- Keeps the supply bottle of a dosing machine in place and holds a sensor that warns when about 50 mL are left.
- Bottle: plastic, 70 mm across, 140 mm high, 400 mL, lifted out by hand several times a day.
- Sensor: capacitive, M12x1 thread, 34 mm long, with ring nuts 19 mm across and 3 mm thick. It reads through the bottle's wall and should stand within 1 mm of it.
- Datum: the bottle's axis on the deck. The deck is 2 mm aluminium with two 2.8 mm holes, 24 mm to the left and right.
- Free room from the axis: 45 mm to the right, 65 mm to the front and rear, 100 mm to the left.
- A hand may knock the bottle's top with 50 N. Spilt water is likely.
- Five a year.

I print a round cup in PETG, standing on its floor. Water does not harm it, and the sensor's seat comes with it. The bore is 71 mm, so the bottle drops in with 0.5 mm all round. The cup is 35 mm high with 3 mm walls and a 6 mm floor.

The sensor's hole is 20 mm up, about 13 mm above the liquid's lowest level: π x 34² x 13 = 47 mL. It goes through a flat pad on the left. One ring nut sits in a recess inside the pad, so the sensor's face can lie flush with the bore, 0.5 mm from the bottle.

Spilt water drains through a slot 6 mm wide and 6 mm high in the rear wall, with its lower edge level with the top of the floor. Without the slot, a few millilitres would fill the gap round the bottle up to the sensor, which would then read that water and not warn when the bottle runs low.

Two screws through the floor hold the cup. Their heads are sunk below the bottle. A 50 N knock 146 mm above the deck pulls at most about 110 N on one of them.

The part in FreeCAD (millimetres):

```python
"""Bottle holder. The level sensor stands in the pad on its left, just off the bottle's wall."""

import FreeCAD as App
import Part
from FreeCAD import Vector

UP = Vector(0, 0, 1)
DOWN = Vector(0, 0, -1)
LEFT = Vector(-1, 0, 0)
SIDES = (-1, 1)
LEAD_IN = 0.5
EYE_D = 12
EYE_NUT_D = 19
EYE_NUT_T = 3
BOTTLE_D = 70
HOLDER_H = 35
HOLDER_WALL = 3
HOLDER_SCREW = 24
DRAIN = 6  # width and height of the slot that lets spilt water out below the sensor
HOLDER_ROOM, LEVEL_Z, LEVEL_PAD = BOTTLE_D + 1, 20, (7, 26)  # the level sensor trips with 50 mL left


def block(xs, ys, zs):
    size = [b - a for a, b in (xs, ys, zs)]
    return Part.makeBox(*size, Vector(xs[0], ys[0], zs[0]))


def drill(shape, d, depth, way, *starts):
    return shape.cut([Part.makeCylinder(d / 2, depth, Vector(*start), way) for start in starts])


def lead_in(shape, d, way, *starts):
    """Chamfers the mouths of holes."""
    return shape.cut([Part.makeCone(d / 2 + LEAD_IN, d / 2, LEAD_IN, Vector(*start), way) for start in starts])


def about(size, middle=0):
    return middle - size / 2, middle + size / 2


holder = Part.makeCylinder(HOLDER_ROOM / 2 + HOLDER_WALL, HOLDER_H)
holder = holder.fuse(block((-HOLDER_ROOM / 2 - LEVEL_PAD[0], 0), about(LEVEL_PAD[1]), (0, HOLDER_H))).removeSplitter()
holder = drill(holder, HOLDER_ROOM, HOLDER_H, UP, (0, 0, 2 * HOLDER_WALL))
holder = holder.cut(block(about(DRAIN), (0, HOLDER_ROOM), (2 * HOLDER_WALL, 2 * HOLDER_WALL + DRAIN)))  # through the rear wall, level with the floor
holder = lead_in(holder, HOLDER_ROOM, DOWN, (0, 0, HOLDER_H))
holder = drill(holder, EYE_D + 0.4, HOLDER_ROOM, LEFT, (0, 0, LEVEL_Z))
holder = drill(holder, EYE_NUT_D + 0.6, HOLDER_ROOM / 2 + EYE_NUT_T, LEFT, (0, 0, LEVEL_Z))
screws = [(side * HOLDER_SCREW, 0, 2 * HOLDER_WALL) for side in SIDES]
holder = drill(holder, 4, HOLDER_H, DOWN, *screws)
holder = drill(holder, 8, HOLDER_WALL + 0.5, DOWN, *screws)

result = holder.removeSplitter()
Part.show(result)
```
